Joins one splayed landing leg of a camera drone to the underside of its frame.

Datum: the point where the leg's axis meets the frame's lower face. The leg leans outboard 24° from vertical.
- Frame: 2 mm plate with 3.4 mm holes, 6 mm inboard at ±22 mm fore and aft, and 48 mm inboard on the centreline. The plate's edge lies 7 mm outboard. M3 bolts 12 mm long come from above, with lock nuts.
- Leg: tube 20 mm outside, 18 mm inside, starting 9 mm down its axis and bonded on. A 3 mm spring pin crosses it fore and aft, 17 mm down.
- A 10 mm rod runs fore and aft below the frame. Its axis is 15 mm down and 26 mm inboard, and it must stay clear.
- Load: a hard landing pushes up with about 610 N, 65 mm outboard of the datum.
- Outdoor use.
- 1,000 a year.

The landing load tries to tip the mount about the plate's outboard edge, so the flange is long on the inboard side. That edge lies 7 mm outboard and the far bolt 48 mm inboard. The flange's heel runs on to 12 mm outboard, but has no plate to bear on there. Even alone, that bolt would hold with 610 x 58 / 55 = 640 N.

One moulding in PA6-GF30 can combine flange, angle and plug. The flange is 4 mm thick. Three ribs, 3.1 mm wide, run from the boss toward the inboard bolt and carry the moment. They get shallower inboard, and so pass over the rod with about 1.7 mm to spare.

The plug goes inside the leg. It is 17.8 mm across at the top, which leaves 0.1 mm all round for glue, and reaches 40 mm down the axis, so 31 mm is bonded. A hole of about 11 mm, open at the top, keeps its walls near 3 mm. The 3 mm cross hole takes the pin, which holds the leg if the glue fails.

The model, in CadQuery:

```python
"""Leg mount."""

import math
import cadquery as cq

DRAFT = 1
M3_CLEAR = 3.4
GLUE_GAP = 0.1
SPLAY = 24
LEG_D = 20
LEG_WALL = 1
FLANGE_T, FLANGE_R, FLANGE_HOLES = 4, 5, [(-22, -6), (22, -6), (0, -48)]  # from the leg's axis, y outboard
FLANGE_TOE, FLANGE_HEEL = 5, (8, 7)
LEG_RIBS, LEG_RIB_W, LEG_RIB_FOOT, LEG_RIB_SLOPE = [(-7.2, 44), (0, 40), (7.2, 44)], 3.1, 8.5, 34  # x and reach inboard of the leg's axis
LEG_SHOULDER, SPIGOT_END, SPIGOT_CORE_D, LEG_PIN_AT = 9, 40, 11, 17  # down the leg from the plate
LEG_PIN_D = 3


def tan(degrees):
    return math.tan(math.radians(degrees))


def pin(d, z0, z1, draft=DRAFT):
    """A drafted round that is d across at z0 and narrows toward z1."""
    height = abs(z1 - z0)
    direction = cq.Vector(0, 0, math.copysign(1, z1 - z0))
    cone = cq.Solid.makeCone(d / 2, d / 2 - height * tan(draft), height, cq.Vector(0, 0, z0), direction)
    return cq.Workplane(obj=cone)


def leaning_plane(origin, angle):
    """A plane whose normal leans from z toward y."""
    a = math.radians(angle)
    return cq.Plane(origin, (1, 0, 0), (0, math.sin(a), math.cos(a)))


def leg_flange_plane(depth=0):
    """The underside of the lower plate, seen from the leg mount, whose z runs up the leg."""
    return leaning_plane((0, 0, -depth), SPLAY)


def leg_ribs():
    """Gussets from the boss to the flange's inboard toe, which carry the splayed leg's moment."""
    height = 30
    growth = 2 * height * tan(0.6)
    ribs = cq.Workplane()
    for x, reach in LEG_RIBS:
        ribs = ribs.union(
            cq.Workplane("XY", origin=(x, -reach / 2, -LEG_RIB_FOOT))
            .rect(LEG_RIB_W, reach)
            .workplane(offset=height)
            .rect(LEG_RIB_W + growth, reach + growth)
            .loft(combine=False)
        )
    slope = leaning_plane((0, -LEG_D / 2, -LEG_RIB_FOOT), LEG_RIB_SLOPE)
    return ribs.cut(cq.Workplane(slope).rect(200, 200).extrude(-100))


def leg_mount_blank():
    seat = LEG_D - 2 * LEG_WALL - 2 * GLUE_GAP
    half = [(FLANGE_TOE, FLANGE_HOLES[2][1]), FLANGE_HOLES[1], FLANGE_HEEL]
    points = half + [(-x, y) for x, y in reversed(half)]
    outlines = []
    for depth, lean in ((0, 0), (FLANGE_T / math.cos(math.radians(SPLAY)), 0.2)):
        outline = cq.Workplane(leg_flange_plane(depth)).polyline(points).close().offset2D(FLANGE_R - lean)
        outlines.append(outline.val())
    flange = cq.Workplane(obj=cq.Solid.makeLoft(outlines))
    above = cq.Workplane(leg_flange_plane()).workplane(offset=-1).rect(200, 200).extrude(100)
    return (
        pin(LEG_D + 0.3, 6, -LEG_SHOULDER, 0.6)
        .union(pin(seat, -LEG_SHOULDER, -SPIGOT_END, 0.6))
        .faces("<Z")
        .edges()
        .chamfer(0.6)
        .union(leg_ribs())
        .cut(above)
        .union(flange)
    )


def leg_mount_core():
    return pin(SPIGOT_CORE_D + 0.5, 6, 2.5 - SPIGOT_END, 0.6)


flange_holes = (
    cq.Workplane(leg_flange_plane())
    .pushPoints(FLANGE_HOLES)
    .circle(M3_CLEAR / 2)
    .extrude(-(FLANGE_T + 1))
)
pin_hole = cq.Workplane("YZ").center(0, -LEG_PIN_AT).circle(LEG_PIN_D / 2).extrude(LEG_D, both=True)

result = leg_mount_blank().cut(leg_mount_core()).cut(flange_holes).cut(pin_hole)
```
